A sliding jaw for an air gripper, which also forms the cylinder round a fixed piston. Radii from the gripper axis, jaw shut; heights from the finger face.

- Moves 30 mm outward in a 50 mm wide channel of hard-anodised aluminium with its roof at 40.5 mm and its end at 109.9 mm radius. Three grooves a side at 21.1, 26.8 and 32.5 mm: 4 mm mouth, 4.2 mm deep, 15° flanks.
- Piston: oval, 41.4 × 21.4 mm, at 66.5 to 73.5 mm radius and 27 mm height, on a 10 mm rod from the centre, whose ports at 63.9 mm radius let in the shutting air. Above 14.5 mm height, fixed parts reach 25.1 mm radius; from 12 to 14.5 mm, 15 mm.
- A cover lies across the channel at 10.5 to 12 mm height. Its notch for the finger pad is 38 mm wide and begins at 46.5 mm radius; the jaw must keep it shut behind the pad.
- Magnetic switches beside the channel, on either side, read a 4 × 2 mm magnet in the jaw's side. Their noses reach in to 61.9 mm radius at 14 mm height.
- Finger: four M5 on 16 × 22 mm round 68 mm radius; two 8 mm sleeves 16 mm apart.
- Belt driver on the back at 31 mm radius: two M4 25.6 mm apart, two 4 mm dowels 11.6 mm apart.
- 8 bar inside; 330 N at a 200 mm finger's end, or 2,000 N axially.
- 900 a year.

One piece must be slide, cylinder and finger mount. I mill it from 16MnCr5 bar, case-harden it, and grind the ribs and the cylinder.

The bore is 42 × 22 mm, which leaves the piston 0.3 mm of play all round. Above it the wall is 2.3 mm. Over the 20 mm flat, 8 bar gives 0.8 × 20² / (2 × 2.3²) = 30 MPa.

The ribs are 53.5 mm long and stay in the channel when the jaw is out. A 200 mm finger with 330 N presses their flanks with about 10 MPa at the ends. Both rib ends are tapered so they don't scrape the grooves when the jaw tips.

The inner wall is 11 mm thick. It holds the rod seal, takes the driver's screws and dowels, and stops on the piston when the jaw is open. The outer end is left open so that the piston can be fitted, and has a seat for a cap.

The part in FreeCAD (millimetres):

```python
"""Base jaw."""

import FreeCAD as App
import Part
from FreeCAD import Vector
from math import cos, radians, tan

FLOOR = 40.5
LEAD, DRILL_POINT, REAM_SHORT = 0.3, 140, 0.6
SEAL_SLOPE = 30
PITCH = {2.5: 0.45, 3: 0.5, 4: 0.7, 5: 0.8}
CLOSE = 0.02
CHANNEL_HALF = 25
GUIDE_Z, GUIDE_PITCH, GUIDE_MOUTH, GUIDE_DEPTH, GUIDE_ANGLE = 26.8, 5.7, 4, 4.2, 15
GUIDE_LEVELS = [GUIDE_Z + k * GUIDE_PITCH for k in (-1, 0, 1)]
FLANK_PLAY, SIDE_PLAY = 0.02, 0.2  # the hard coat leaves 0.01 a flank, 0.04 sideways; each jaw is ground to suit its channel
MAGNET, MAGNET_AT = (4, 2), (74, 15.5)  # a switch's nose passes the shut jaw's magnet by 12
JAW_IN, JAW_OUT, JAW_FACE, JAW_BACK = 25.5, 83, 12.5, FLOOR - SIDE_PLAY
JAW_HALF = CHANNEL_HALF - SIDE_PLAY
RIB_TIP = CHANNEL_HALF + GUIDE_DEPTH - SIDE_PLAY
RIB_NECK = 26.2  # the ground flanks end in a relief at each rib's root
RIB_LEAD, RIB_SLOPE = 0.4, 30  # both ends of each rib are tapered
TONGUE_IN, TONGUE_HALF, TONGUE_Z = 15.5, 20, (12.8, 14)  # shuts the cover's notch when the jaw is out
PAD_IN, PAD_HALF, PAD_R = 52.5, 15.5, 3
PAD_X, PAD_PITCH, PAD_SEAT, PAD_THREAD = 68, (16, 22), (8, 2.5), 10  # M5, and seats for 8 mm centring sleeves
DIMPLE_D, DIMPLE_Z = 2.5, 5.5
CAP_T = 4
CAP_SEAM = 14.5
CAP_SCREWS = (39.5, 19.5)
CAP_THREAD = 6
CAP_SEAT = JAW_OUT - CAP_T
AXIS_Z = 27
OVAL = (42, 22)
JAW_WALL = 11
BORE_FLOOR = JAW_IN + JAW_WALL
CAP_HOLLOW = (36, 17, 7.5)
MOUTH_LEAD = 0.5
ROD_SEAL = (14, 2.8)
ROD_SEAL_AT = 2
ROD_SEAL_ROOM = 3.2
ROD_D, PISTON_PLAY, WALL_RECESS = 10, 0.3, (14, 4)
ROD_HOLE = ROD_D + 2 * PISTON_PLAY
FLOOR_RELIEF = 0.5  # lets the shutting air reach most of the piston when the jaw stands on its outer stop
DOWEL = (4, 10)
DRIVER_X = 31
DRIVER_SCREW_Y = 12.8
DRIVER_THREAD = 6
DRIVER_DOWEL_Y = 5.8

X_AXIS, Y_AXIS = Vector(1, 0, 0), Vector(0, 1, 0)


def from_above(z, points):
    return [App.Placement(Vector(x, y, z), App.Rotation()) for x, y in points]


def from_below(z, points):
    return [App.Placement(Vector(x, y, z), App.Rotation(X_AXIS, 180)) for x, y in points]


def grid(pitch):
    return [(i * pitch[0] / 2, j * pitch[1] / 2) for i, j in ((1, 1), (-1, 1), (-1, -1), (1, -1))]


PAD_SEATS = [(PAD_X + side * PAD_PITCH[0] / 2, 0) for side in (1, -1)]
PAD_HOLES = [(PAD_X + x, y) for x, y in grid(PAD_PITCH)]
DRIVER_SCREWS = [(DRIVER_X, side * DRIVER_SCREW_Y) for side in (1, -1)]
DRIVER_DOWELS = [(DRIVER_X, side * DRIVER_DOWEL_Y) for side in (1, -1)]


def point_of(d):
    return d / 2 / tan(radians(DRILL_POINT / 2))


def run_of(rise, slope=SEAL_SLOPE):
    """The length of a lead-in of that size and angle."""
    return rise / tan(radians(slope))


def core_depth(d, depth):
    """How deep the tap drill goes under a thread of that depth."""
    return depth + 2 * PITCH[d]


def bore(*steps):
    """A stepped hole: (diameter, depth) from the mouth down, with a lead-in, ending in the drill's point."""
    outline, top = [(0, 0), (steps[0][0] / 2 + LEAD, 0)], LEAD
    for d, depth in steps:
        outline += [(d / 2, -top), (d / 2, -depth)]
        top = depth
    outline += [(0, -top - point_of(steps[-1][0])), (0, 0)]
    section = Part.Face(Part.makePolygon([Vector(x, 0, z) for x, z in outline]))
    return section.revolve(Vector(0, 0, 0), Vector(0, 0, 1), 360)


def tapped(d, depth):
    """A blind thread, drawn at its major diameter, over its tap drill."""
    return bore((d, depth), (d - PITCH[d], core_depth(d, depth)))


def pilot_of(d):
    """The drill that goes before a reamer."""
    return round(d - 0.2, 1)


def reamed(d, depth):
    return bore((d, depth), (pilot_of(d), depth + REAM_SHORT))


def drilled(shape, hole, places):
    """The shape with that hole at each of the places."""
    for place in places:
        shape = shape.cut(hole.transformed(place.toMatrix()))
    return shape


def guide_half(y, play=0):
    """Half the height of a groove, or with play of a rib, at that distance from the arm's middle."""
    return GUIDE_MOUTH / 2 - (y - CHANNEL_HALF) * tan(radians(GUIDE_ANGLE)) - play / cos(radians(GUIDE_ANGLE))


def guide_section(root, tip, play, neck):
    flank = [(root, guide_half(neck, play)), (neck, guide_half(neck, play)), (tip, guide_half(tip, play))]
    return [(y, -half) for y, half in flank] + flank[::-1]


def polygon(x, points):
    """A closed outline across the jaw at x, from its points in y and z."""
    return Part.makePolygon([Vector(x, y, z) for y, z in points + points[:1]])


def oval(x, less=0, size=OVAL):
    """The outline of an oval across the jaw at x."""
    r = size[1] / 2 - less
    half = (size[0] - size[1]) / 2

    def at(y, z):
        return Vector(x, y, AXIS_Z + z)

    return Part.Wire([
        Part.LineSegment(at(-half, -r), at(half, -r)).toShape(),
        Part.Arc(at(half, -r), at(half + r, 0), at(half, r)).toShape(),
        Part.LineSegment(at(half, r), at(-half, r)).toShape(),
        Part.Arc(at(-half, r), at(-half - r, 0), at(-half, -r)).toShape(),
    ])


def pad_end():
    """The part of the finger pad that overhangs the end cap, in y and z."""
    root, rise = PAD_HALF + PAD_R, CAP_SEAM - JAW_FACE
    return [(-root, -1), (root, -1), (root, JAW_FACE), (root - rise, JAW_FACE + rise), (rise - root, JAW_FACE + rise), (-root, JAW_FACE)]


def rib():
    """One guide rib about z = 0. Its tapered ends find the groove, and don't scrape it when the jaw tips."""
    run = run_of(RIB_LEAD, RIB_SLOPE)
    sections = []
    for x, less in ((JAW_IN, RIB_LEAD), (JAW_IN + run, 0), (CAP_SEAT - run, 0), (CAP_SEAT, RIB_LEAD)):
        sections.append(polygon(x, guide_section(JAW_HALF, RIB_TIP - less, FLANK_PLAY + less, RIB_NECK)))
    return Part.makeLoft(sections, True, True)


jaw = Part.makeBox(JAW_OUT + 2 * PAD_R - JAW_IN, 2 * JAW_HALF, JAW_BACK - JAW_FACE, Vector(JAW_IN, -JAW_HALF, JAW_FACE))
for z in GUIDE_LEVELS:
    for turn in (0, 180):
        jaw = jaw.fuse(rib().rotated(Vector(0, 0, 0), X_AXIS, turn).translated(Vector(0, 0, z)))

# Finger pad, blended into the shoulders
pad = Part.makeBox(JAW_OUT + 2 * PAD_R - PAD_IN, 2 * PAD_HALF, JAW_FACE, Vector(PAD_IN, -PAD_HALF, 0))
corners = [e for e in pad.Edges if e.BoundBox.XMax < PAD_IN + 0.1 and e.BoundBox.ZLength > 1]
pad = pad.makeFillet(PAD_R, corners)
jaw = jaw.fuse(pad).removeSplitter()
root = [
    e for e in jaw.Edges
    if abs(e.CenterOfMass.z - JAW_FACE) < 0.001
    and abs(e.CenterOfMass.y) < PAD_HALF + 0.1
    and PAD_IN - 0.1 < e.CenterOfMass.x < JAW_OUT
]
jaw = jaw.makeFillet(PAD_R, root)
jaw = jaw.cut(Part.makeBox(3 * PAD_R, 3 * RIB_TIP, 3 * JAW_BACK, Vector(JAW_OUT, -1.5 * RIB_TIP, -1.5 * JAW_BACK)))
tongue = Part.makeBox(JAW_IN - TONGUE_IN, 2 * TONGUE_HALF, TONGUE_Z[1] - TONGUE_Z[0], Vector(TONGUE_IN, -TONGUE_HALF, TONGUE_Z[0]))
jaw = jaw.fuse(tongue)

# Cap seat and oval cylinder
cap_room = Part.makeBox(CAP_T, 3 * RIB_TIP, 3 * JAW_BACK, Vector(CAP_SEAT, -1.5 * RIB_TIP, -1.5 * JAW_BACK))
cap_room = cap_room.cut(Part.Face(polygon(CAP_SEAT, pad_end())).extrude(Vector(CAP_T, 0, 0)))
jaw = jaw.cut(cap_room).removeSplitter()
jaw = jaw.cut(Part.Face(oval(CAP_SEAT)).extrude(Vector(BORE_FLOOR - CAP_SEAT, 0, 0)))
jaw = jaw.cut(Part.makeLoft([oval(CAP_SEAT, -MOUTH_LEAD), oval(CAP_SEAT - run_of(MOUTH_LEAD))], True, True))
jaw = jaw.cut(Part.Face(oval(BORE_FLOOR, size=CAP_HOLLOW)).extrude(Vector(-FLOOR_RELIEF, 0, 0)))
cap_holes = [App.Placement(Vector(CAP_SEAT, y, AXIS_Z + z), App.Rotation(Y_AXIS, 90)) for y, z in grid(CAP_SCREWS)]
jaw = drilled(jaw, tapped(3, CAP_THREAD), cap_holes)

# Rod passage with its seal groove
jaw = jaw.cut(Part.makeCylinder(ROD_HOLE / 2, JAW_WALL, Vector(JAW_IN, 0, AXIS_Z), X_AXIS))
jaw = jaw.cut(Part.makeCylinder(WALL_RECESS[0] / 2, WALL_RECESS[1], Vector(BORE_FLOOR - WALL_RECESS[1], 0, AXIS_Z), X_AXIS))
jaw = jaw.cut(Part.makeCone(ROD_HOLE / 2 + MOUTH_LEAD, ROD_HOLE / 2, MOUTH_LEAD, Vector(JAW_IN, 0, AXIS_Z), X_AXIS))
jaw = jaw.cut(Part.makeCylinder(ROD_SEAL[0] / 2, ROD_SEAL_ROOM, Vector(JAW_IN + ROD_SEAL_AT, 0, AXIS_Z), X_AXIS))

# Finger fixing, driver fixing, magnet pockets
jaw = drilled(jaw, tapped(5, PAD_THREAD), from_below(0, PAD_HOLES))
jaw = drilled(jaw, bore(PAD_SEAT, (5, PAD_THREAD), (5 - PITCH[5], core_depth(5, PAD_THREAD))), from_below(0, PAD_SEATS))
jaw = drilled(jaw, tapped(4, DRIVER_THREAD), from_above(JAW_BACK, DRIVER_SCREWS))
jaw = drilled(jaw, reamed(DOWEL[0] + CLOSE, DOWEL[1] / 2 + LEAD), from_above(JAW_BACK, DRIVER_DOWELS))
for side in (1, -1):
    mouth = Vector(MAGNET_AT[0], side * JAW_HALF, MAGNET_AT[1])
    jaw = jaw.cut(Part.makeCylinder((MAGNET[0] + 0.1) / 2, MAGNET[1] + 0.1, mouth, Vector(0, -side, 0)))
jaw = jaw.cut(Part.makeCone(0, DIMPLE_D / 2, DIMPLE_D / 2, Vector(PAD_X, PAD_HALF - DIMPLE_D / 2, DIMPLE_Z), Y_AXIS))

result = jaw.removeSplitter()
Part.show(result)
```
